- Lower body of a six-wheeled rescue robot. It holds the battery and carries all six wheel stations.
- Datum: middle of the floor's underside; x forward, z up.
- A deck seals on a flat rim at z 91: M5 screws at x ±70, ±135, ±280, y ±94, and M4 at x ±309, y 0.
- Stations bear on side faces at y ±80, at x 205, 0 and -205. Each has two M5 screws 16 mm either side, with a 5 mm peg between, at z 71, and two up through the floor 37 mm either side, at y ±66.
- Behind each station a doubler, 60 x 26 x 2 mm, is bonded inside the wall. It carries the nuts of the upper screws and closes the peg's hole. The lower screws' nuts are pressed into the floor. All these nuts are closed at the back.
- Worst pull at a station's foot: 585 N outward.
- 16 mm sockets at x 143, -62, -143, z 54.
- Battery 200 x 78 x 62 mm, on M4 studs at x ±45, y ±51.
- Bulkhead rivets, 4 mm, at x ±116, z 19 and 71.
- Splash, dust and stones; 20 a year.

The tub must be watertight, stiff at the stations and flat at the rim. I cut floor, walls, ends and lips from one blank of 2 mm 5052, which folds and welds well. Only the four corners and the seams of the lips then need TIG welding. At each corner of the rim a relief of 5.5 x 3 mm stays open where the bends of two lips meet, and would let water in. Silicone sealant fills it after coating, struck off level with the rim.

The lips turn outward, reach 24 mm past the walls and 17 mm past the ends, and meet in one plane for the gasket. The side lips leave 10 mm outside the M5 row. Their 6.4 mm holes take press-in nuts, so the deck screws need no spanner under the lip.

The ends lean out by 22 degrees, so rubble meets a slope. That also brings the rim out to the M4 screws at x ±309 while the floor stays 528 mm long.

The station's foot screws pass through the floor, where the 585 N pull loads the sheet in its own plane and does not bend the wall. Black powder coat protects the welds.

The model, in build123d:

```python
"""Tub. Floor, walls and sloping ends from one blank. The lips meet in one flat rim; their seams and those of the four corners are TIG welded shut and dressed flat.
Here z counts from the ground, so the floor's underside, the brief's datum, lies at z 116."""

from math import cos, radians, tan
from build123d import *

AXLES = {"front": 205, "middle": 0, "rear": -205}
THICK = 2
GASKET = 1
CLEAR = {2.5: 2.9, 3: 3.4, 4: 4.5, 5: 5.5, 6: 6.6, 8: 9}  # screw: clearance hole
CLINCH = {3: (6.3, 1.5, 4.2), 4: (7.9, 2, 5.4), 5: (8.7, 2, 6.4)}  # nut: body, height, shank
DECK_Z = 210
TUB_FLOOR, TUB_TOP = 116, DECK_Z - THICK - GASKET
TUB_X, TUB_Y, TUB_SLOPE = 264, 80, 22  # half the floor; lean of the ends
TUB_LIP, TUB_END_LIP, SEAM_GAP, LIP_RELIEF = 24, 19, 0.2, 1
TUB_RIM_X = TUB_X + (TUB_TOP - TUB_FLOOR) * tan(radians(TUB_SLOPE))
TUB_SCREWS = [(s * x, side * 94) for x in (70, 135, 280) for s in (1, -1) for side in (1, -1)]
LIP_SCREWS = [(s * 309, 0) for s in (1, -1)]  # through end lip, deck and end panel
SOCKET_X, SOCKET_Z, SOCKET_D = 62, 170, 16  # each drive plugs in on the tub's wall
LEAD_WAY = {"front": -1, "middle": -1, "rear": 1}  # every lead lies between two stations, in the lee of their motors
SOCKETS = {axle: x + LEAD_WAY[axle] * SOCKET_X for axle, x in AXLES.items()}
RIVET_X, RIVET_Z, RIVET_HOLE = 116, (135, 187), 4.1
STRAP_X = 45
STUD_Y = 51
BRACKET_SCREWS, BRACKET_PEG, PEG_D = [(s * 16, 187) for s in (1, -1)], (0, 187), 5  # from outside, over the upper arm
TOE_SCREWS = [(s * 37, 66) for s in (1, -1)]
CUT = Mode.SUBTRACT


def sketch(plane, corners, radius=0):
    with BuildSketch(plane) as flat:
        Polygon(*corners, align=None)
        if radius:
            fillet(flat.vertices(), radius)
    return flat.sketch


def box(x0, y0, x1, y1):
    return [(x0, y0), (x1, y0), (x1, y1), (x0, y1)]


def slab(plane, corners, t, radius=0, mode=Mode.ADD):
    extrude(sketch(plane, corners, radius), amount=t, dir=plane.z_dir, mode=mode)


def holes(frame, points, d, reach=2 * THICK + 1):
    with Locations(*[frame * Pos(*p) for p in points]):
        Cylinder(d / 2, 2 * reach, mode=CUT)


def bend(plane, a, b, angle, t):
    """A bend on the edge a to b of the sheet that lies on plane, left of that edge. Gives the plane of the flange: x runs from b to a, y away from the bend."""
    start, end = plane.from_local_coords((*b, 0)), plane.from_local_coords((*a, 0))
    along, up = (end - start).normalized(), plane.z_dir
    centre = start + up * (2 * t if angle > 0 else -t)
    section = sketch(Plane(start, along, along.cross(up)), box(0, 0, (end - start).length, t))
    revolve(section, Axis(centre, along if angle > 0 else -along), abs(angle))
    swing = Axis((0, 0, 0), along)
    return Plane(centre + (start - centre).rotate(swing, angle), along, up.rotate(swing, angle))


def setback(angle, t):
    return 2 * t * tan(radians(abs(angle) / 2))


def winged(long, wide, wing):
    """A lip that reaches past both ends of its bend."""
    return [(0, 0), (long, 0), (long, LIP_RELIEF), (long + wing, LIP_RELIEF), (long + wing, wide), (-wing, wide), (-wing, LIP_RELIEF), (0, LIP_RELIEF)]


def lip_corner():
    """The x at which the bends of the side lips end, and that at which the flats of the end lips begin."""
    lean = radians(TUB_SLOPE)
    return TUB_RIM_X - 2 * THICK * tan(lean) - (THICK + SEAM_GAP) / cos(lean), TUB_RIM_X - THICK / cos(lean) + setback(90 - TUB_SLOPE, THICK)


t, turn, lean = THICK, 90 - TUB_SLOPE, tan(radians(TUB_SLOPE))
x, y, high = TUB_X - setback(turn, t), TUB_Y - 2 * t, TUB_TOP - TUB_FLOOR
(side_end, end_start), r = lip_corner(), LIP_RELIEF
with BuildPart() as tub:
    floor = Plane.XY.offset(TUB_FLOOR)
    slab(floor, box(-x, -y, x, y), t)
    for s in (1, -1):
        root, rise = x - 1, high - 4 * t
        wall = bend(floor, (-s * root, -s * y), (s * root, -s * y), 90, t)
        step, flare = (TUB_X + (2 * t + up) * lean - (t + SEAM_GAP) / cos(radians(TUB_SLOPE)) - root for up in (1, rise))
        slab(wall, [(0, 0), (2 * root, 0), (2 * root + step, 1), (2 * root + flare, rise), (-flare, rise), (-step, 1)], t)
        lip = bend(wall, (2 * root + flare, rise), (-flare, rise), -90, t)
        slab(lip, winged(2 * side_end, TUB_LIP - t, end_start + r - SEAM_GAP - side_end), t)
        wide, long = y - 1, (high - t) / cos(radians(TUB_SLOPE)) - 1.5 * setback(turn, t)
        end = bend(floor, (s * x, -s * wide), (s * x, s * wide), turn, t)
        wing = TUB_Y - wide
        slab(end, [(0, 0), (2 * wide, 0), (2 * wide + wing, 1), (2 * wide + wing, long), (-wing, long), (-wing, 1)], t)
        lip = bend(end, (2 * wide + wing, long), (-wing, long), -turn, t)
        slab(lip, winged(2 * TUB_Y, TUB_END_LIP - setback(turn, t), TUB_LIP), t)
    holes(Pos(0, 0, TUB_TOP), TUB_SCREWS, CLINCH[5][2])
    holes(Pos(0, 0, TUB_TOP), LIP_SCREWS, CLEAR[4])
    holes(Pos(0, 0, TUB_FLOOR), [(x + u, side * v) for x in AXLES.values() for u, v in TOE_SCREWS for side in (1, -1)], CLINCH[5][2])
    holes(Pos(0, 0, TUB_FLOOR), [(s * STRAP_X, side * STUD_Y) for s in (1, -1) for side in (1, -1)], 4)
    for side in (1, -1):
        wall = Plane.XZ.offset(side * TUB_Y).location
        holes(wall, [(x + u, z) for x in AXLES.values() for u, z in BRACKET_SCREWS], CLEAR[5])
        holes(wall, [(x + BRACKET_PEG[0], BRACKET_PEG[1]) for x in AXLES.values()], PEG_D + 0.3)
        holes(wall, [(x, SOCKET_Z) for x in SOCKETS.values()], SOCKET_D + 0.2)
        holes(wall, [(s * RIVET_X, z) for s in (1, -1) for z in RIVET_Z], RIVET_HOLE)

result = tub.part
```
